- Short arm at the corner of a plough frame that holds a gauge wheel's adjuster; ten a year.
- One end joins the plough's main beam, a square tube of 140 × 140 × 16 mm. The arm turns off it by 45° in plan, with top and bottom faces flush.
- The other end meets the adjuster's flat side plate, square to the arm and 440 mm from the corner where the centre lines cross. That plate is 210 wide and 410 high.
- The wheel carries up to 15 kN, 76 mm beyond the side plate's outer face and 305 mm to one side of the arm's centre line.
- Soil, stones and rain; no water may stand inside.

The joint with the beam decides the section. Using the same 140 × 140 × 16 tube in S355, arm and beam are both sawn at 22.5° and meet wall to wall, so the weld runs round a full mitre with no gusset. A smaller tube would not come flush with the beam's top and bottom.

Strength then has plenty in hand. At the mitre the wheel bends the arm with 15 kN × 516 mm = 7.7 kNm, or 29 N/mm². The sideways offset twists it with 4.6 kNm, which adds 9 N/mm² of shear. Knocks from stones can multiply that several times.

The arm is 440 mm long on its centre line, with the other end sawn square for the adjuster's plate. Both ends are closed by their neighbours. Two saw cuts make the part.

CAD program (build123d, mm):

```python
"""Front wheel arm, lying on its side: x runs from the adjuster's plate at 0 to the corner with the beam at 440; y is upright in the plough, and z level."""

import math
from build123d import *

BEAM = 140
BEAM_WALL = 16
BEAM_ANGLE = 45
BEAM_L = 5460
BEAM_CORNER = (1820, -1785)
BEAM_FRONT = BEAM_CORNER[0] - BEAM_CORNER[1] - BEAM / 2 * math.sqrt(2)  # in the plough's plan, not this part's axes: x less y along the beam's front face
CROSSBAR_X = 3020
SIDE_BAR_Y = 505
REAR_ARM_L = 620
FRONT_ARM_L = 440


def box_section(w, h, wall, start, end, bevels=(0, 0)):
    """Hollow section along x; a bevel moves the cut by tan(bevel) x z."""
    with BuildSketch(Plane.YZ.offset(start - h)) as section:
        RectangleRounded(w, h, 1.5 * wall)
        RectangleRounded(w - 2 * wall, h - 2 * wall, 0.5 * wall, mode=Mode.SUBTRACT)
    extrude(section.sketch, amount=end - start + 2 * h)
    for x, bevel, keep in zip((start, end), bevels, (Keep.TOP, Keep.BOTTOM)):
        split(bisect_by=Plane((x, 0, 0), z_dir=(1, 0, -math.tan(math.radians(bevel)))), keep=keep)


FRAME_TUBES = {  # length, and the bevel at each end
    "beam": (BEAM_L, (BEAM_ANGLE / 2, 0)),
    "rear arm": (REAR_ARM_L, (0, -BEAM_ANGLE / 2)),
    "front arm": (FRONT_ARM_L, (0, -BEAM_ANGLE / 2)),
    "crossbar": (SIDE_BAR_Y + BEAM / 2 - CROSSBAR_X + BEAM_FRONT, (-BEAM_ANGLE, 0)),
    "side bar": (SIDE_BAR_Y + BEAM_FRONT - CROSSBAR_X - BEAM / 2, (0, BEAM_ANGLE)),
}
name = "front arm"

length, bevels = FRAME_TUBES[name]
with BuildPart() as member:
    box_section(BEAM, BEAM, BEAM_WALL, 0, length, bevels)

result = member.part
```
